The pump motor of a pool robot hangs inside a dry plastic case; its shaft comes up through the lid into the water. Please design what carries it and closes the hole. The motor loses 27 W as heat, with no air to cool it.

Datum: top of the lid, on the shaft axis; the motor's face lies there. The motor is 60 mm across, with a pilot 25 x 2 mm, two M4 threads on a 40 mm circle at 0 and 180 degrees, and an 8 mm shaft. The lid's hole is 63.6 mm. Four cored holes for 3.5 mm thread-forming screws lie at 40.5 mm radius, at 45, 135, 225 and 315 degrees. On the same radius stand 20 guard bars, 3.2 mm thick, every 18 degrees from 0. The impeller turns from 36 mm up. Use a standard 8 x 19 x 7 shaft seal. Depth 4 m, chlorinated water, 20,000 a year.

Heat decides the material. Through 4 mm of plastic over the motor's face, 27 W would need over 100 K; through aluminium, less than 1 K. So the flange is metal, with the motor flat against one side and pool water on the other.

The plate is 4 mm thick and 72 mm across, inside the guard bars. Four ears reach the screws between the bars. A ring under the plate, 63.3 mm outside, centres it in the lid. Round that, a groove 1.15 mm deep takes a 1.5 mm O-ring and squeezes it by 23 %.

A boss 24 mm across holds the shaft seal above the plate, and a recess underneath centres the motor on its pilot. The motor's screws pass right through, so they get sealing washers, for which metal is a hard seat.

Die casting in A380 gives all this in one shot, with 3 degrees of draft. Only the seal's bore and the 10 mm shaft hole under it, which has no draft, are machined. Powder coating protects the wet side and the O-ring's groove; the bore stays bare, under a rubber-covered seal. The room inside the ring is masked and stays bare too: it is dry, and a coat of 0.06 to 0.1 mm would fill the 0.05 mm round the motor's pilot and hold the motor off the plate.

CAD program (FreeCAD, mm):

```python
"""Pump flange."""

import math
import FreeCAD as App
import Part
from FreeCAD import Vector

CLEAR = {2.9: 3.3, 3.5: 3.9, 4.2: 4.6, 3: 3.4, 4: 4.5}
FLANGE_T, FLANGE_HOLE, FLANGE_RING, CAST_DRAFT = 4, 3.6, 5, 3  # a motor's hole in the case and the bore of its O-ring are so much wider than the motor
FLANGE_RIM, GATE_PAD = 3.5, 0.4  # round the O-ring; a flat for trimming the gate stands out from it
PUMP_D = 60
PUMP_PCD = 40
PUMP_SCREW_R, PUMP_SCREW_ANGLES = 40.5, (45, 135, 225, 315)
SEAL_D, SEAL_W, MOTOR_PILOT = 19, 7, (25, 2)  # lip seal 8 x 19 x 7


def polar(r, angle):
    return r * math.cos(math.radians(angle)), r * math.sin(math.radians(angle))


def rect(u0, u1, v0, v1, h):
    """A closed rectangular wire at height h."""
    return Part.makePolygon([Vector(u0, v0, h), Vector(u1, v0, h), Vector(u1, v1, h), Vector(u0, v1, h), Vector(u0, v0, h)])


def lug(u0, u1, v, r, h):
    """A closed wire at height h, from u0 to u1 and v to each side, with its corners at u1 rounded."""
    k = r * math.sqrt(0.5)
    u, w = u1 - r, v - r  # centres of the corners
    return Part.Wire([
        Part.makeLine(Vector(u0, -v, h), Vector(u, -v, h)),
        Part.Arc(Vector(u, -v, h), Vector(u + k, -w - k, h), Vector(u1, -w, h)).toShape(),
        Part.makeLine(Vector(u1, -w, h), Vector(u1, w, h)),
        Part.Arc(Vector(u1, w, h), Vector(u + k, w + k, h), Vector(u, v, h)).toShape(),
        Part.makeLine(Vector(u, v, h), Vector(u0, v, h)),
        Part.makeLine(Vector(u0, v, h), Vector(u0, -v, h)),
    ])


def slope(length, draft):
    return abs(length) * math.tan(math.radians(draft))


def post(at, d, start, end, draft=CAST_DRAFT):
    """A round pin, d across at start."""
    return Part.makeCone(d / 2, d / 2 - slope(end - start, draft), abs(end - start), Vector(at[0], at[1], start), Vector(0, 0, end - start))


def ring(inner, outer, start, end):
    """A tube wall between two diameters, which thins from start to end."""
    return post((0, 0), outer, start, end).cut(post((0, 0), inner, start, end, draft=-CAST_DRAFT))


PUMP_SCREWS = [polar(PUMP_PCD / 2, a) for a in (0, 180)]
motor_d = PUMP_D
motor_screws = PUMP_SCREWS
motor_hole = 4.3
screw_r = PUMP_SCREW_R
screw_angles = PUMP_SCREW_ANGLES

r, seal, pilot, top = motor_d / 2, SEAL_D / 2, MOTOR_PILOT[0] / 2 + 0.05, FLANGE_T + SEAL_W
spigot, groove = (motor_d + FLANGE_HOLE) / 2 - 0.15, (motor_d + FLANGE_RING) / 2
lean = slope(FLANGE_T, CAST_DRAFT)

disc = post((0, 0), 2 * (groove + FLANGE_RIM), 0, FLANGE_T)
edge = -groove - FLANGE_RIM - GATE_PAD
gate = Part.makeLoft([
    rect(-4.5, 4.5, edge, -groove, 0),
    rect(-4.5 + lean, 4.5 - lean, edge + lean, -groove - lean, FLANGE_T),
], True, True)
ear = Part.makeLoft([
    lug(r, screw_r + 4.4, 4.4, 4.3, 0),
    lug(r + lean, screw_r + 4.4 - lean, 4.4 - lean, 4.3 - lean, FLANGE_T),
], True, True)
ears = [ear.rotated(Vector(0, 0, 0), Vector(0, 0, 1), a) for a in screw_angles]
boss = post((0, 0), SEAL_D + 5, FLANGE_T, top + 0.6)
flange = disc.multiFuse([gate] + ears + [boss, ring(motor_d + 0.4, 2 * spigot, 0, -2.5)]).removeSplitter()

pilot_top = MOTOR_PILOT[1] + 0.1
bores = [
    Part.makeCone(pilot + slope(3, CAST_DRAFT), pilot, pilot_top + 1, Vector(0, 0, -1)),
    Part.makeCylinder(5, FLANGE_T + 1, Vector(0, 0, 0)),
    Part.makeCylinder(seal, SEAL_W, Vector(0, 0, FLANGE_T)),
    Part.makeCone(seal, seal + 0.6, 1, Vector(0, 0, top)),
]
holes = [post(at, motor_hole, FLANGE_T, 0, draft=-CAST_DRAFT) for at in motor_screws]
holes += [post(polar(screw_r, a), CLEAR[3.5], FLANGE_T, 0, draft=-CAST_DRAFT) for a in screw_angles]
for tool in bores + [ring(2 * groove - 0.1, 2 * groove + 4.3, 0, 1.15)] + holes:
    flange = flange.cut(tool)

result = flange.removeSplitter()
Part.show(result)
```
